Needed: the standing plate of a welded bracket that holds a hand-set slide on a circular welding carriage. Heights count from the platform on which the bracket stands. The slide bolts to the plate's rear by four M5 threads on a 26 mm square, centred 36.5 mm up. At the front, a foot plate 53 mm wide and 5 mm thick butts against the lowest 5 mm, and a 5 mm rib on the centre line reaches 35 mm up, with a locating tab 10 mm high centred at 21 mm. The torch arm's overhang puts about 11 N m in the plate's own plane. Cable drag of 30 N acts square to the plate, 190 mm up and 360 mm to one side. The place is hot and dusty, and the yearly number is 60.

The overhang lies in the plate's own plane, where a flat plate is stiffest, so no folded section is needed. It is laser-cut from 5 mm S235, welded to the foot and then powder-coated.

Square to the plate, the cable drag gives 30 × 0.19 = 5.7 N m at the root. Alone, a section of 53 x 5 mm would see about 26 MPa, and the twist, 30 × 0.36 = 11 N m, would add about 24 MPa in shear. That is harmless to the plate, but a single weld line would carry all of it, so the rib shares the load. Its tab enters a slot of 5.2 x 10.2 mm, which also sets the rib's place before welding.

Four 5.5 mm holes match the slide. They lie 13 mm off the centre line, so a 12 mm washer clears the rib by 4.5 mm. The plate ends 61 mm up, 11.5 mm above the upper holes, with its top corners rounded to 8 mm.

CAD program (build123d, mm):

```python
"""Bracket upright, drawn lying flat: y is the height above the platform, and z runs from the rear face, where the slide sits, to the front.

DECK_TOP is the platform's top, in the carriage's own heights; BRACKET_TOP and the last figure of RADIAL_AT count from the same zero.
"""

from build123d import *

CLEAR = {3: 3.4, 4: 4.5, 5: 5.5, 6: 6.6, 8: 9}
UP = (0, 0, 1)
DOWN = (0, 0, -1)


def grid(us, vs):
    return [(u, v) for u in us for v in vs]


DECK_TOP = 128
PATTERN = 26  # the slide's four M5 threads, on a square
BRACKET_X, BRACKET_W, BRACKET_T, BRACKET_CORNER = 116, 53, 5, 8
BRACKET_BACK = 70
BRACKET_TOP = 189
GUSSET_TAB, GUSSET_TAB_AT, TAB_PLAY = 10, 16, 0.2
SLIDE_L = 87
RADIAL_AT = (BRACKET_X - SLIDE_L / 2, BRACKET_BACK + BRACKET_T, 164.5)
BELOW = (Align.CENTER, Align.CENTER, Align.MAX)


def facing(spots, out, frame=Location()):
    """A place at each spot, with its z pointing out of the face."""
    return [frame * Plane(origin=p, z_dir=out).location for p in spots]


def block(xs, ys, zs, mode=Mode.ADD):
    with Locations((min(xs), min(ys), min(zs))):
        Box(*(abs(b - a) for a, b in (xs, ys, zs)), align=Align.MIN, mode=mode)


def both(size):
    return -size / 2, size / 2


def drill(spots, out, d, depth):
    with Locations(*facing(spots, out)):
        Cylinder(d / 2, depth, align=BELOW, mode=Mode.SUBTRACT)


def outline(plane, *points):
    """A sketch through (u, v); a third number rounds that corner."""
    with BuildSketch(plane) as sketch:
        Polygon(*[p[:2] for p in points], align=None)
        for u, v, radius in (p for p in points if len(p) > 2):
            fillet(sketch.vertices().sort_by_distance((u, v, 0))[0], radius)
    return sketch.sketch


half, height, middle = BRACKET_W / 2, BRACKET_TOP - DECK_TOP, RADIAL_AT[2] - DECK_TOP
with BuildPart() as part:
    extrude(outline(Plane.XY, (-half, 0), (half, 0), (half, height, BRACKET_CORNER), (-half, height, BRACKET_CORNER)), BRACKET_T, dir=UP)
    drill([(x, middle + y, 0) for x, y in grid(both(PATTERN), both(PATTERN))], DOWN, CLEAR[5], BRACKET_T)
    block(both(BRACKET_T + TAB_PLAY), [BRACKET_T + GUSSET_TAB_AT + v for v in both(GUSSET_TAB + TAB_PLAY)], (0, BRACKET_T), Mode.SUBTRACT)

result = part.part
```
